We need something to hold eight contact springs in line while they are soldered to a board, and to line them up again when the board slides into its socket. Take x from the socket's face, z from the board's top and y from the centre, in mm.

The springs are 0.5 thick and 0.48 wide, at 1.02 pitch. Their tails stand upright, alternately at x 6.7 and 8.55. Each bends forward over a knee of 1.0 inner radius, whose top is at z 1.5, then falls forward at 40° from the front tails and 20° from the rear ones.

The socket's bay is 11.68 wide at x 5.5 and 11.75 at x 9.6; its roof is at least z 2.14. Another piece begins at x 10.8. Above the bay, the springs' free ends enter the slots of a comb, which are 0.7 wide at the mouth. The tails are soldered below the board, 1 mm away, at about 250 °C. Use V-0 plastic. Quantity: 2,000,000 a year.

Solder heat so close to the tails rules out a soft resin. I use V-0 PBT with 30 percent glass, insert moulded over the knees, which locks all eight springs at their pitch without separate fixing.

A plain bar is enough. It runs from x 5.5 to 9.6, so it encloses both rows of tails and leaves 0.8 of plastic behind the rear row. At 2.05 high it covers the knees by 0.55 and clears the bay's roof by about 0.09.

Its width of 11.55 leaves 0.07 to 0.1 a side in the bay, close enough to bring the springs to their places, as the comb's mouths allow them 0.11 a side. The front corners are cut back 0.6 to lead it in. The sides must stay clean for that fit, so the gate goes on the rear face.

The model, in FreeCAD:

```python
"""Spring carrier. A bar moulded over the knees of all eight springs; it fits the bay, and so lines them up with the comb.

Here the board's top is at z 2.3, not at z 0 as in the brief.
"""

import FreeCAD as App
import Part
from FreeCAD import Vector
from math import asin, atan2, cos, degrees, hypot, radians, sin

PITCH = 1.02
PIN_Y = {pin: (pin - 4.5) * PITCH for pin in range(1, 9)}
BEVEL = 0.3
BOARD_Z = 1.3
BOARD_T = 1
DECK_Z = BOARD_Z + BOARD_T
CARRIER_X, CARRIER_L, CARRIER_W, CARRIER_H = 5.5, 4.1, 11.55, 2.05
SPRING_T, SPRING_W, BEND_R, SPRING_OUT = 0.5, 0.48, 1, 0.2
LOOP_X, LOOP_Z = 2.75, 3.3
SHORT_X, LONG_X = 6.7, 8.55
SPRING_AT = {pin: (SHORT_X if pin % 2 else LONG_X, y) for pin, y in PIN_Y.items()}
BEND_MID = BEND_R + SPRING_T / 2


def spring_leg(tail_x):
    """The length of a spring's leg, and the angle at which it falls from the knee on the board to the loop."""
    run, rise = tail_x - BEND_MID - LOOP_X, DECK_Z - LOOP_Z
    tilt = asin(2 * BEND_MID / hypot(run, rise))
    return hypot(run, rise) * cos(tilt), degrees(atan2(rise, run) + tilt)


def make_spring(tail_x):
    """The part of a hairpin contact that the carrier holds: tail through the board, knee in the carrier, and leg."""
    leg_l, dip = spring_leg(tail_x)
    tail_z = BOARD_Z - SPRING_OUT
    bend = 90 + dip
    side_y = -SPRING_W / 2

    def on_knee(radius, angle):
        a = radians(angle)
        return Vector(tail_x - BEND_MID + radius * cos(a), side_y, DECK_Z + radius * sin(a))

    outer_r = BEND_R + SPRING_T
    leg = Vector(-leg_l * cos(radians(dip)), 0, -leg_l * sin(radians(dip)))
    tail_outer = Vector(tail_x + SPRING_T / 2, side_y, tail_z)
    tail_inner = Vector(tail_x - SPRING_T / 2, side_y, tail_z)
    outer_start, outer_end = on_knee(outer_r, 0), on_knee(outer_r, bend)
    inner_start, inner_end = on_knee(BEND_R, 0), on_knee(BEND_R, bend)
    outline = [
        Part.LineSegment(tail_outer, outer_start),
        Part.Arc(outer_start, on_knee(outer_r, bend / 2), outer_end),
        Part.LineSegment(outer_end, outer_end + leg),
        Part.LineSegment(outer_end + leg, inner_end + leg),
        Part.LineSegment(inner_end + leg, inner_end),
        Part.Arc(inner_end, on_knee(BEND_R, bend / 2), inner_start),
        Part.LineSegment(inner_start, tail_inner),
        Part.LineSegment(tail_inner, tail_outer),
    ]
    wire = Part.Wire([piece.toShape() for piece in outline])
    return Part.Face(wire).extrude(Vector(0, SPRING_W, 0))


x0, x1 = CARRIER_X, CARRIER_X + CARRIER_L
half_w = CARRIER_W / 2
corner = 2 * BEVEL
carrier = Part.Face(Part.makePolygon([
    Vector(x0 + corner, -half_w, DECK_Z),
    Vector(x1, -half_w, DECK_Z),
    Vector(x1, half_w, DECK_Z),
    Vector(x0 + corner, half_w, DECK_Z),
    Vector(x0, half_w - corner, DECK_Z),
    Vector(x0, -half_w + corner, DECK_Z),
    Vector(x0 + corner, -half_w, DECK_Z),
])).extrude(Vector(0, 0, CARRIER_H))
for x, y in SPRING_AT.values():
    carrier = carrier.cut(make_spring(x).translated(Vector(0, y, 0)))

result = carrier
Part.show(result)
```
